A rod carries the soft tip of a tapping finger, up to 250 strokes a minute, each of at most 15 mm. With the finger drawn up and heights from the lower face of the lower guide, it runs in two ball bushes for 4 mm shafts, which together reach from 0 to 33.9 mm; their housing ends at -3 mm. A 5.5 mm spring pushes the rod up at 65 mm, inside an 8 mm bore, and a loose piston rests on its top end at 67 mm. The rod is put in from above, lower end first, through both bushes. The tip is 14.5 mm long with an M3 socket 6 mm deep, and wears out, so it gets changed; it sees 6.3 N sideways when drawing and 100 N along the rod in a press test. 60 a year.

Ball bushes need a hard, ground surface, so I start from 4 mm hardened and ground shaft. Only the ends are turned, held close to the collet.

The lower end is an M3 stud, 5 mm long, with a shoulder for the tip at -4 mm, which clears the housing by 1 mm. Two flats, 3.2 mm across, hold the rod while the tip is changed. They end 0.5 mm below the lower bush, so in use they never run into its balls. While the rod is put in, it is turned so that they pass between the four rows of balls: each flat spans 74 of the 90 degrees from row to row.

The shoulder's outer edge leads the 4 mm rod into both bushes, and a sharp one can damage their balls and cages. So that edge has a bevel 0.2 mm deep and 0.5 mm long, which leaves the tip a face 3.6 mm in diameter.

At full stroke the tip's end is 33.5 mm below the bush. There 6.3 N gives 211 N mm, or 34 MPa in the 4 mm section. The stud's 2.2 mm neck sees 6.3 x 14.5 = 91 N mm, which would be 87 MPa if the shoulder gave no support.

The spring bears on a retaining clip 7 mm wide, in a groove 3.2 mm in diameter. The 100 N press puts 12 MPa on that neck, the thinnest section between the tip's shoulder and the top bevel. The top end is bevelled, with a 2 mm flat, so the piston rests near the axis and takes no side load.

CAD program (build123d, mm):

```python
"""Stylus plunger. A hardened rod that runs in two ball bushes and carries the tip.
Here z = 0 lies 22 mm above the lower face of the lower bush."""

from build123d import *

BOTH = (-1, 1)


def pair(half, middle=0):
    return middle - half, middle + half


TIP_Z = -26
ROD_D, ROD_TOP, STUD_L, STUD_RELIEF = 4, 45, 5, (2.2, 0.9)  # M3 stud
CLIP, CLIP_Z, CLIP_GROOVE_W = (3.2, 7, 0.6), 43, 0.7  # DIN 6799
ROD_FLATS = (3.2, STUD_L + 3.5)
ROD_LEAD = (0.2, 0.5)  # depth and length of the bevel that leads the rod into the ball bushes


def block(x, y, z, mode=Mode.ADD):
    """A box between two x, two y and two z."""
    with Locations((sum(x) / 2, sum(y) / 2, sum(z) / 2)):
        Box(abs(x[1] - x[0]), abs(y[1] - y[0]), abs(z[1] - z[0]), mode=mode)


def spanner_flats(flats, end, inward):
    """Two flats on a turned piece, from its end at that height."""
    size, length = flats
    for s in BOTH:
        block((s * size / 2, s * size), pair(size), (end, end + inward * length), Mode.SUBTRACT)


def outline(points):
    with BuildSketch() as sketch:
        Polygon(*points, align=None)
    return sketch.sketch


def turned(points, mode=Mode.ADD):
    """Revolves an outline of (radius, z) about z."""
    revolve(Plane.XZ * outline(points), Axis.Z, mode=mode)


r, root, neck_z, end, top = ROD_D / 2, STUD_RELIEF[0] / 2, TIP_Z - STUD_RELIEF[1], TIP_Z - STUD_L, CLIP_Z + CLIP[2]
with BuildPart() as part:
    turned([(0, end), (1.1, end), (1.5, end + 0.4), (1.5, neck_z), (root, neck_z), (root, TIP_Z),
            (r - ROD_LEAD[0], TIP_Z), (r, TIP_Z + ROD_LEAD[1]), (r, top - CLIP_GROOVE_W),
            (CLIP[0] / 2, top - CLIP_GROOVE_W), (CLIP[0] / 2, top), (r, top), (r, ROD_TOP - 0.3), (r - 1, ROD_TOP), (0, ROD_TOP)])
    spanner_flats(ROD_FLATS, end, 1)

result = part.part
```
